Four suction cups hang under the rails of a carton gripper. Each needs a stem that fixes it to the rail and feeds it vacuum; that makes 800 a year.

The rail is a slotted aluminium profile, 20 × 20, with a hole of 10.2 straight through. Take its underside as zero. Above the rail an M10 × 1 nut, 8.4 high, does the clamping, and an air elbow with an M5 thread, 4 long, goes on top. Below, the cup's nipple has a G1/8 thread, 7.5 long, and the cup's lip ends 19 below the nipple's seat. Keep the lip at least 40 below the rail, clear of carton flaps.

Each cup pulls 75 N at most, and a carton pushes it sideways with up to 23 N at the lip. Light weight helps.

The stem is fastener and air pipe at once, so it is a turned piece of 6061-T6 with a hole through it.

Its upper part is 10 across and 32 long: 20 for the rail, 8.4 for the nut, and the rest stands free. The M10 × 1 thread covers the top 14, so it starts 2 inside the rail and the nut can always pull tight.

Below the rail the stem widens to 15. That shoulder bears on both lips of the profile's slot, and leaves 2.6 of wall round the G1/8 thread. It is 28 long, which puts the cup's lip 47 below the rail.

A hole of 4.2 runs down from the top to the lower thread. It is also the tapping size for the elbow's M5, so one drill does both. At the shoulder the side force gives 23 × 47 = 1,080 N mm on a section modulus of 95 mm³, or 11 MPa.

The part in OpenSCAD (millimetres):

```openscad
// Cup stem.

$fn = 96;

DRILL_POINT = 140;
M5 = 5;
M5_PITCH = 0.8;
G18 = 9.73;
G18_PITCH = 0.907;
STEM = 10;
STEM_UP = 32;
STEM_FOOT = 15;
STEM_DOWN = 28;
eps = 0.5;

function point_of(d) = d / 2 / tan(DRILL_POINT / 2);

// A tapped hole down from z = 0, with its tap drill and drill point.
module tapped(d, depth, pitch, through = 0) {
    core = round((d - pitch) * 10) / 10;
    deep = max(depth + 2 * pitch, through);
    rotate_extrude()
        polygon([
            [0, eps],
            [d / 2, eps],
            [d / 2, -depth],
            [core / 2, -depth],
            [core / 2, -deep],
            [0, -deep - point_of(core)]
        ]);
}

// M10 x 1 over the top 14
module stem_body() {
    rotate_extrude()
        polygon([
            [0, -STEM_DOWN],
            [STEM_FOOT / 2 - 0.5, -STEM_DOWN],
            [STEM_FOOT / 2, 0.5 - STEM_DOWN],
            [STEM_FOOT / 2, 0],
            [STEM / 2, 0],
            [STEM / 2, STEM_UP - 0.7],
            [STEM / 2 - 0.7, STEM_UP],
            [0, STEM_UP]
        ]);
}

module cup_stem() {
    difference() {
        stem_body();

        // cup G1/8
        translate([0, 0, -STEM_DOWN])
            rotate([180, 0, 0])
                tapped(G18, 10, G18_PITCH);

        // elbow
        translate([0, 0, STEM_UP])
            tapped(M5, 7, M5_PITCH, through = STEM_UP + STEM_DOWN - 10);
    }
}

cup_stem();
```
